- Cylinder of the oil damper that stops a breaker's mechanism at the end of opening. It also holds the stop that sets the contact gap.
- Datum: top of a 62 mm round steel pad on the frame; the axis is upright. The pad has three M6 threads on a 23 mm radius.
- Piston: 23.9 mm, 9 mm land, 7 mm stroke. It must come to rest on metal 28 mm above datum.
- Return spring: 16 mm outside, 20 mm long under the resting piston.
- Gland: M27 x 1.5, lower end at 62 mm, sealed by a flat ring of 32 mm outside diameter under its head. The head ends 6 mm above the body.
- A roller comes down to 88.6 mm above datum. A wall stands 34 mm from the axis.
- Pressure: 165 bar peak under the piston, which is 7.4 kN on its face. About 10 ml of mineral oil.
- 10,000 strokes; 3,000 pieces a year.

Flange, cylinder and closed bottom are one piece, turned and bored from free-cutting steel bar, so the gland is the only joint that has to hold oil.

- The main bore is 24 mm, 0.05 mm clear of the piston all round. It ends 28 mm up in a step to 18 mm. That ledge is the piston's stop, and the narrower pocket below it holds the spring.
- Outside, the tube is 34 mm. With 16.5 MPa in the 24 mm bore, the hoop stress is 16.5 × (17² + 12²) / (17² − 12²) = 49 MPa.
- The top is threaded M27 x 1.5 down to a 2.5 mm relief groove. The wall is only 3.3 mm there, but it lies above the piston's land, away from the peak pressure. The groove ends in a step at 61 mm, 1 mm below the gland. With the step at 62 mm, just where the gland ends, the gland would land on it as its head meets the flat ring, and have no travel left to squeeze it tight.
- The 57 mm flange, 8 thick, lies flat on the pad. The 7.4 kN presses straight down through it, so the three screws in 6.6 mm holes only locate the body.
- At 74 mm high, it leaves 8.6 mm between the gland's head and the roller.

The part in FreeCAD (millimetres):

```python
"""Damper body."""

import math
import FreeCAD as App
import Part
from FreeCAD import Vector

DAMPER_Z = 18
DAMPER_FLOOR = 46
DAMPER_TOP = 92
DAMPER_BORE = 24
GLAND_D = 27
GLAND_L = 14
GLAND_RING = 2
RELIEF = 2.5
O = (0, 0)


def polar(p, r, angle):
    return (p[0] + r * math.cos(math.radians(angle)), p[1] + r * math.sin(math.radians(angle)))


DAMPER_SCREWS = [polar(O, 23, a) for a in (90, 210, 330)]


def boss(d, z, spot=O):
    """A cylinder between two heights."""
    return Part.makeCylinder(d / 2, z[1] - z[0], Vector(*spot, z[0]))


def holes(shape, d, *spots, z=(-700, 700)):
    for spot in spots or [O]:
        shape = shape.cut(boss(d, z, spot))
    return shape


def rim(shape, r, z):
    """The round edge of a turned piece with this radius and height."""
    return [
        e for e in shape.Edges
        if isinstance(e.Curve, Part.Circle)
        and abs(e.Curve.Radius - r) < 1e-4
        and abs(e.Curve.Center.z - z) < 1e-4
    ]


high = DAMPER_TOP - DAMPER_Z
seat = high + GLAND_RING - GLAND_L - 1  # 1 below the gland, so that its head can squeeze the flat ring

body = boss(57, (0, 8)).fuse(boss(34, (8, high))).removeSplitter()
body = body.makeFillet(0.8, rim(body, 17, 8))
body = body.makeChamfer(0.5, rim(body, 28.5, 0) + rim(body, 28.5, 8) + rim(body, 17, high))
body = holes(body, 18, z=(8, high))
body = holes(body, DAMPER_BORE, z=(DAMPER_FLOOR - DAMPER_Z, high))
body = holes(body, GLAND_D, z=(seat, high))
body = holes(body, GLAND_D + 0.4, z=(seat, seat + RELIEF))
body = holes(body, 6.6, *DAMPER_SCREWS)

result = body.removeSplitter()
Part.show(result)
```
